This conductor takes 63 A from the upper terminal of a circuit breaker to its bimetal, and calibration bends it. Datum: the terminal screw's axis, at the face that clamps the wire.

- **Terminal:** an M5 screw pushes on the plate's front. A steel cage, 8.2 mm wide inside and 8.5 high, pulls the wire against its back. 2 N m gives about 2 / (0.2 x 0.005) = 2,000 N. Wires run vertically, up to 25 mm².
- **Steel frame:** 13 wide, underside 7.25 below the datum, from 1.5 to 25.4 behind. It carries the plate.
- **Calibration screw:** M3, in the frame, 22 behind. It pushes the plate down by up to 1.2 mm.
- **Bimetal foot:** 6.8 wide, top face 10.7 below, from 18.0 to 23.7 behind. The blade runs forward from it, and its free end must rise as the screw goes down.

The case allows 6.7 mm above the datum. Yearly need: 2,000,000.

One copper strip can be terminal, conductor and adjusting hinge. It is stamped, grooved and bent in one die, then silvered so that the clamped face stays a good contact.

- **Section:** 6.8 x 1.5 = 10.2 mm², or 63 / 10.2 = 6.2 A/mm². The width leaves 0.7 mm to the cage on each side.
- **Terminal leg:** it stands upright and ends 6 mm above the screw's axis, so it backs the wire over the cage's whole height. Three grooves, 0.2 mm deep, run across the wire and hold it against a pull.
- **Heel:** the strip lies flat under the frame, where it is brazed, then steps down 1.95 mm to the bimetal's foot. That leaves the heel free to move.
- **Adjustment:** about 12 mm of strip is free between braze and screw. Pushing its end down tilts the heel and lifts the blade's far end. At the full 1.2 mm the copper strains by 3 x 1.2 x 1.5 / (2 x 12²) = 1.9 % and takes a set, so the screw is driven one way only.

CAD program (CadQuery, mm):

```python
"""Upper plate.

X runs to the front, Y up and Z across. The brief's datum, on the screw's axis at the clamping face, lies at (23, 33, 0).
"""

import cadquery as cq

TERMINAL_Y = 33
PLATE_X = 23.75
PLATE_T = 1.5
PLATE_W = 6.8
PLATE_R = 1.2
GROOVE = (3.5, 0.6, 0.2)
PLATE_GROOVES = (-2.9, 0, 2.9)
BIMETAL_ROOT = 5
BIMETAL_Y = 21.2
BIMETAL_T = 0.6
HEEL_END, BIMETAL_FOOT_T = -0.7, 0.5
HEEL_Y = BIMETAL_Y + BIMETAL_T + BIMETAL_FOOT_T + PLATE_T / 2
FRAME_Y = 25.75
UPPER_PLATE = [(PLATE_X, 39), (PLATE_X, FRAME_Y - PLATE_T / 2), (13, FRAME_Y - PLATE_T / 2), (BIMETAL_ROOT, HEEL_Y), (HEEL_END, HEEL_Y)]


def strip(path, thickness, width, radius):
    """Strip of one width, bent along its middle line."""
    points = [cq.Vector(x, y, 0) for x, y in path]
    line = cq.Wire.makePolygon(points).fillet(radius + thickness / 2)
    section = cq.Plane(origin=points[0], xDir=(0, 0, 1), normal=points[1] - points[0])
    return cq.Workplane(section).rect(width, thickness).sweep(line)


def serrate(plate, end):
    """Grooves in a terminal plate's clamping face."""
    grooves = (
        cq.Workplane("XY")
        .pushPoints([(PLATE_X - PLATE_T / 2, end * TERMINAL_Y + y) for y in PLATE_GROOVES])
        .rect(2 * GROOVE[2], GROOVE[1])
        .extrude(GROOVE[0] / 2, both=True)
    )
    return plate.cut(grooves)


plate = strip(UPPER_PLATE, PLATE_T, PLATE_W, PLATE_R)
result = serrate(plate, 1)
```
